- Closes the encoder at the back of a servo motor against water and oil, and carries its signal receptacle.
- Datum: the cap's joint face and the axis; heights run away from the motor, and angles counterclockwise as seen from the motor.
- It sits over a 0.5 mm gasket on a plate, an octagon 86 mm across flats with 15 mm corners. A rim of 75.8 mm diameter rises 2.1 mm past the datum and centres the cap.
- Held by four M4 screws on a 93 mm circle at 36° and every 90° on.
- The plate's own M4 socket screws (7 mm heads, 92 mm circle, 51.5° and every 90°) must be reachable with the cap closed.
- Inside: a 64 mm circuit board, with a plug up to 19.1 mm high and its wires bending above it.
- Receptacle facing 0°, centre at 15 mm: 25 mm square flange, M3 screws 18 mm apart, 14 mm hole, solder cups 7 mm behind the flange.
- Height at most 40 mm. 20,000 a year.

The tightest demand is that the plate's screws stay reachable. The foot follows the plate's octagon, 6.5 mm thick, but has four open notches 9.6 mm wide round those screws. The whole encoder can then come off without being opened.

Above the foot rises a round cup, 81.4 mm across, to 31.5 mm from the joint face, with walls a little over 3 mm and a 2.5 mm roof. That leaves 9.9 mm above the plug for the wires to turn.

Die casting in A380 gives the thin cup, the notches and the receptacle's pad in one shot. A side core forms the cable hole. The walls are drafted and the top edge is rounded by 6 mm.

Machining is kept to what seals or locates: the joint face, a 76 mm bore that fits the rim with 0.2 mm of play, the receptacle's flat 45 mm from the axis, and the holes.

The part in CadQuery (millimetres):

```python
"""Encoder cap. Its joint face lies on z = 0 and the motor toward +z, so the brief's heights are negative here."""

import math
import cadquery as cq

CAP_H = 31.5
STOCK = 0.5  # on machined faces
DRAFT = 1
SQUARE = 130
HALF = SQUARE / 2
PITCH = {3: 0.5, 4: 0.7, 5: 0.8, 8: 1.25}
CLEAR = {3: 3.4, 4: 4.5, 5: 5.5}
COUNTERSINK = 0.3
DRILL_POINT = 140
OCTAGON, OCTAGON_CUT, OCTAGON_R = 86, 15, 3
PLATE_PCD, PLATE_ANGLE = 92, 51.5
CAP_PCD, CAP_ANGLE = 93, 36
FOOT_T, FOOT_NOTCH_W = 6.5, 9.6
CAP_D, CAP_EDGE_R = 81.4, 6
CAP_BORE = 76
CAP_WALL = 2.5
RIM_H = 2.5
CAP_SOCKET_AT, CAP_PAD = -15, 45  # from the cap's foot and from the axis
SMALL_SOCKET = (25, 2.5, 18, 15.6, 15, 13, 3, 4, 14)  # CM10-R
SOCKET_THREAD = 5.5


def polar(r, angle):
    return r * math.cos(math.radians(angle)), r * math.sin(math.radians(angle))


def lean(height, angle):
    return abs(height) * math.tan(math.radians(angle))


def revolved(*points):
    """A half section (r, z) revolved about z."""
    return cq.Workplane("XZ").polyline(points).close().revolve(360, (0, 0, 0), (0, 1, 0))


def drafted(sketch, start, end, angle=DRAFT):
    """The sketch extruded from z = start down to z = end, narrowing by the draft."""
    prism = cq.Workplane("XY").placeSketch(sketch).extrude(start - end, taper=angle)
    return prism.mirror("XY").translate((0, 0, start))


def tapped(d, thread):
    """A countersunk hole from z = 0 down: d across to depth, then the drill with its point."""
    drill = d - PITCH[d]
    drilled = thread + 1.5 * PITCH[d] + 0.1
    point = drill / 2 / math.tan(math.radians(DRILL_POINT / 2))
    return revolved(
        (0, 0),
        (d / 2 + COUNTERSINK, 0),
        (d / 2, -COUNTERSINK),
        (d / 2, -thread),
        (drill / 2, -thread),
        (drill / 2, -drilled),
        (0, -drilled - point),
    )


def side(x, y, z):
    """A plane that faces the receptacles' side; its x lies across the motor and its y along it."""
    return cq.Plane(origin=(x, y, z), xDir=(0, 1, 0), normal=(1, 0, 0))


def foot_outline(flats=OCTAGON):
    """The octagon with its four notches, through which the plate's screws are reached."""
    a, b = flats / 2, flats / 2 - OCTAGON_CUT
    points = [(a, b), (b, a), (-b, a), (-a, b), (-a, -b), (-b, -a), (b, -a), (a, -b)]
    foot = cq.Sketch().polygon(points + points[:1]).vertices().fillet(OCTAGON_R).reset()
    length = 30
    for k in range(4):
        toward = 45 + 90 * k
        x, y = polar(PLATE_PCD / 2, PLATE_ANGLE + 90 * k)
        dx, dy = polar(length / 2, toward)
        foot = foot.push([(x + dx, y + dy)]).slot(length, FOOT_NOTCH_W, toward, mode="s").reset()
    return foot


def cap_room():
    inside = CAP_BORE / 2 - STOCK + 0.2
    return revolved(
        (0, STOCK),
        (inside, STOCK),
        (inside - lean(CAP_H, 1.8), CAP_WALL - CAP_H),
        (0, CAP_WALL - CAP_H),
    ).edges("<Z").fillet(CAP_EDGE_R - 2)


def cap_casting():
    r, pad_w = CAP_D / 2, SMALL_SOCKET[0] + 2
    foot = drafted(foot_outline(OCTAGON + 0.1), STOCK, -FOOT_T, 1.5)
    body = revolved(
        (0, -FOOT_T),
        (r, -FOOT_T),
        (r - lean(CAP_H - FOOT_T, DRAFT), -CAP_H),
        (0, -CAP_H),
    ).edges("<Z").fillet(CAP_EDGE_R)
    # pad of the encoder receptacle
    pad_outline = cq.Sketch().rect(10, pad_w + 1).vertices().fillet(1.5).reset()
    pad = drafted(pad_outline, STOCK, CAP_SOCKET_AT - pad_w / 2).translate((CAP_PAD + STOCK + 0.3 - 5, 0, 0))
    return foot.union(body).union(pad).cut(cap_room())


def make_encoder_cap():
    joint_face = cq.Workplane("XY").circle(HALF).extrude(2 * STOCK)
    seat = revolved(
        (0, 0),
        (CAP_BORE / 2 + 0.5, 0),
        (CAP_BORE / 2, -0.5),
        (CAP_BORE / 2, -RIM_H - 0.5),
        (CAP_BORE / 2 - 1, -RIM_H - 1.5),
        (0, -RIM_H - 1.5),
    )
    screws = (
        cq.Workplane("XY")
        .polarArray(CAP_PCD / 2, CAP_ANGLE, 360, 4)
        .circle(CLEAR[4] / 2)
        .extrude(-CAP_H)
    )

    socket = side(CAP_PAD, 0, CAP_SOCKET_AT)
    pad_face = cq.Workplane(socket).rect(HALF, HALF).extrude(2)
    cable_hole = cq.Workplane(socket).circle(SMALL_SOCKET[8] / 2).extrude(-12)
    thread = tapped(3, SOCKET_THREAD).val()
    threads = (
        cq.Workplane(socket)
        .rarray(SMALL_SOCKET[2], SMALL_SOCKET[2], 2, 2)
        .eachpoint(lambda loc: thread.moved(loc), useLocalCoordinates=True)
    )

    return (
        cap_casting()
        .cut(joint_face)
        .cut(seat)
        .cut(screws)
        .cut(pad_face)
        .cut(cable_hole)
        .cut(threads)
    )


result = make_encoder_cap()
```
